Two of these stand on the sheet aluminium plinth of the body cover, one ahead of the mast and one behind it: 200 a year.

The front one holds the foot of the mast's front cover by two M3 studs, at 53 mm each side of the centre line and 15.5 mm above the plinth. For service the cover, under 10 kg, is raised and hung on two level 6 mm pins. These run fore and aft through both lips and the mast column, 20 mm each side of the centre line. Because the plinth slopes, the pins pass 20.6 mm above it in front and 10 mm above it behind.

The mast cover's flat face leans 3° and is 126 mm wide at this height. Rain reaches the area. I'd like one drawing for both ends.

A flat strip does both jobs: 122 × 30 × 4 mm, laser-cut from aluminium 5052 and welded by its long edge to the plinth. At 122 mm it fits inside the cover's 126 mm flat.

The stud holes, 3.4 mm, lie on the strip's middle line, 53 mm out. The pin holes, 6.6 mm, lie 20 mm out and 5.1 mm off the middle line. With that offset upward in front and downward behind, both pairs come to the same level, so the same piece serves at both ends when turned over.

The hanging load is small. 100 N on four holes is 25 N each, about 1 MPa of bearing pressure on 6 × 4 mm. The 4 mm thickness is there for the weld and for a firm seat under the stud nuts.

The part in CadQuery (millimetres):

```python
"""Plinth lip. The front one holds the mast covers. With these off, the shell is lifted 155 and hangs on two pins through lips and column.
Drawn lying flat: the origin is the middle of the face toward the mast, x points up in front and down behind, y to the right, z away from the mast"""

import cadquery as cq

SIDES = (-1, 1)  # left, right
CLEAR = {2.5: 2.9, 3: 3.4, 4: 4.5, 5: 5.5, 6: 6.6, 8: 9, 10: 11}
SKIN = 1.5
CREASE_X = -158
WALL = ((177, 354, 0), (177, 366.5, 0), (155, 388.5, 0.025), (162.5, 426, 0.052), (141, 493, 0.07))  # foot, rim, waist, shoulder, deck edge: y and z at the crease, rise to the rear
PLINTH_H = 49
MAST_X, MAST_TOP_Z, MAST_FOOT_Z = 36, 807, 557
MAST_TOP, MAST_FOOT = (63, 72, 15), (77, 84.5, 21)  # half length, half width, corner
STRIP_T = 4
LIP_Y, LIP_H, LIP_STUD_Y = 61, 30, 53
PROP = (6, 170)
PROP_Y = 20


def between(a, b, level):
    """The point of the line from a to b at which level(point) is nought."""
    share = level(a) / (level(a) - level(b))
    return tuple(u + (v - u) * share for u, v in zip(a, b))


def line_z(line, x):
    return WALL[line][1] + WALL[line][2] * (x - CREASE_X)


def deck_z(x):
    return line_z(4, x)


def mast_section(z, way):
    """Seam, side corner and face corner of the right quarter of a cover at height z; way is -1 in front."""
    share = (z - MAST_FOOT_Z) / (MAST_TOP_Z - MAST_FOOT_Z)
    x, y, corner = (a + (b - a) * share for a, b in zip(MAST_FOOT, MAST_TOP))
    return [(MAST_X + way * 0.3, y, z), (MAST_X + way * (x - corner), y, z), (MAST_X + way * x, y - corner, z)]


def mast_foot(way, rise):
    """The same three points, by rise above the plinth."""
    return [between(a, b, lambda p: p[2] - deck_z(p[0]) - PLINTH_H - SKIN - rise) for a, b in zip(mast_section(MAST_TOP_Z, way), mast_section(MAST_FOOT_Z, way))]


def lip_seat(way, lift):
    x, _, z = mast_foot(way, LIP_H / 2 + lift)[2]
    return cq.Vector(x, 0, z)


LIP_SEATS = [lip_seat(-1, 0.5), lip_seat(1, 0.1)]  # lifted until an edge touches the sloping plinth

result = (
    cq.Workplane("XY")
    .box(LIP_H, 2 * LIP_Y, STRIP_T, centered=(True, True, False))
    .faces(">Z")
    .workplane(origin=(0, 0, 0))
    .pushPoints([(0, s * LIP_STUD_Y) for s in SIDES])
    .hole(CLEAR[3])
    .pushPoints([((LIP_SEATS[1].z - LIP_SEATS[0].z) / 2, s * PROP_Y) for s in SIDES])
    .hole(CLEAR[PROP[0]])
)
```
